- What it does: covers the rear end of a cylinder's rod and carries the cap that holds a position probe on the rod's axis.
- Front neighbour: a round cylinder head, 205 diameter and 80 long, with a flat rear face.
- Rear neighbour: a cap with a spigot of 197.94 diameter, 4 long.
- Parked, the rod ends 200 mm behind the head's face, and must not touch the cap.
- Four M8 tie rods on a 184 circle run through the inside and pull cap and head together.
- The probe reaches 250 mm forward from the tube's rear end, with 1 mm of room all round in the rod. With the piston fully forward, the rod ends level with the head's rear face.
- The floor leaves about 45 mm behind the cap, and the cover must come off for service without moving the cylinder.
- Loads are light; there is vibration.
- 60 a year.

Two fits decide this piece: it must hold the cap true to the head. I turn both from one length of aluminium 6061-T6 tube, 220 outside. The front bore is 205.06 for the head and the rear one 198 for the cap. Each has 0.06 mm of play, little beside the probe's 1 mm.

Between them the bore is 196, which clears the tie rods by 2 mm. Its front shoulder rests on the head's face and sets the length. From there to the cap is 207 mm: 200 for the rod, 4 for the spigot and 3 of clearance.

The front bore laps the head by 30 mm. The probe asks for more: with the piston run fully forward, 250 - 207 = 43 mm of it are still in the rod. That is just less than the 45 mm behind the cap, so with the tie rods undone, tube and cap slip back 43 mm together and come away sideways. The thinnest wall, over the head, is 7.5 mm.

The part in CadQuery (millimetres):

```python
"""Tail tube. z runs forward along the cylinder's axis, and the head's rear face is at z = -285."""

import cadquery as cq

PILOT_PLAY = 0.06
BODY_REAR = -205
HEAD_D = 205
HEAD_L = 80
TAIL_D = 220
TAIL_BORE = 196
TAIL_SEAT = 198
TAIL_LAP = 30
TAIL_END = -492
TAIL_PILOT = 4
TAIL_FROM = BODY_REAR - HEAD_L
EDGE = 1

tail_seat = (
    cq.Workplane("XY", origin=(0, 0, TAIL_END))
    .circle(TAIL_SEAT / 2)
    .extrude(TAIL_PILOT + 2)
)
head_seat = (
    cq.Workplane("XY", origin=(0, 0, TAIL_FROM))
    .circle((HEAD_D + PILOT_PLAY) / 2)
    .extrude(TAIL_LAP)
)

# A tube with a seat and a lead-in at both ends
result = (
    cq.Workplane("XY", origin=(0, 0, TAIL_END))
    .circle(TAIL_D / 2)
    .circle(TAIL_BORE / 2)
    .extrude(TAIL_FROM + TAIL_LAP - TAIL_END)
    .cut(tail_seat)
    .cut(head_seat)
    .faces("<Z or >Z")
    .edges()
    .chamfer(EDGE)
)
```
